A levelling caster goes under each corner of a hot table, where the steel frame is open between its rails. Design the piece that joins caster and frame.

Measured from the caster's swivel axis, the long rail's inner side is 62 mm away towards the outside. A parallel rail's side is 62 mm away on the opposite side. The end rail's inner side is 79 mm away towards the table's end. The fourth side is open. All three rails are 50.8 mm square tubes with 5 mm corner radii, flush underneath.

The caster's top flange is 94 mm square, with four M10 studs on a 70 mm square. Their nuts are tightened from above, between the rails.

A loaded table of 1,250 kg puts 3.1 kN on each caster. Design for the caster's rated 4.9 kN, pushing up 16 mm off the swivel axis, in any direction. We build 20 tables a year, so 80 pieces.

The caster sits in the middle of a gap 124 mm wide, so the piece has to bridge from rail to rail and stay flat for the flange. A flat plate does both. It is laser-cut from 7.94 mm S235, welded under the rails and painted with the frame.

- **Size:** 174 x 170 mm. It laps the two long sides by 23 mm each, which puts its edges on the flat of the tubes, past their 5 mm corners.
- **Offset:** the plate's centre lies 12 mm from the swivel axis, towards the table's end. It laps the end rail by 20 mm; centred, it would lap by only 8 mm, most of that under the rounded corner.
- **Strength:** taken as a strip on the flats of two rails, 134 mm apart, with the load at its middle, 4,900 N x 134 mm / 4 = 164 N m. The 16 mm offset adds up to 4,900 N x 16 mm / 2 = 39 N m. Over 174 x 7.94² / 6 = 1,828 mm³ that is about 111 MPa.
- **Holes:** four of 11 mm, which give the M10 studs 1 mm of play.

The part in build123d (millimetres):

```python
"""Caster plate."""

from build123d import *

SIDES = (-1, 1)
LUG_T = 7.94
CORNER_R = 4
CLEAR = {3: 3.1, 4: 4.5, 5: 5.5, 6: 6.6, 8: 9, 10: 11, 20: 20.5}
CASTER_HOLES = 70
CASTER_PLATE, CASTER_PLATE_SHIFT = (174, 170), 12


def grid(x_pitch, y_pitch):
    return [(i * x_pitch / 2, j * y_pitch / 2) for i in SIDES for j in SIDES]


with BuildPart() as plate:
    with BuildSketch():
        with Locations((CASTER_PLATE_SHIFT, 0)):
            RectangleRounded(*CASTER_PLATE, CORNER_R)
        with Locations(*grid(CASTER_HOLES, CASTER_HOLES)):
            Circle(CLEAR[10] / 2, mode=Mode.SUBTRACT)
    extrude(amount=LUG_T)

result = plate.part
```
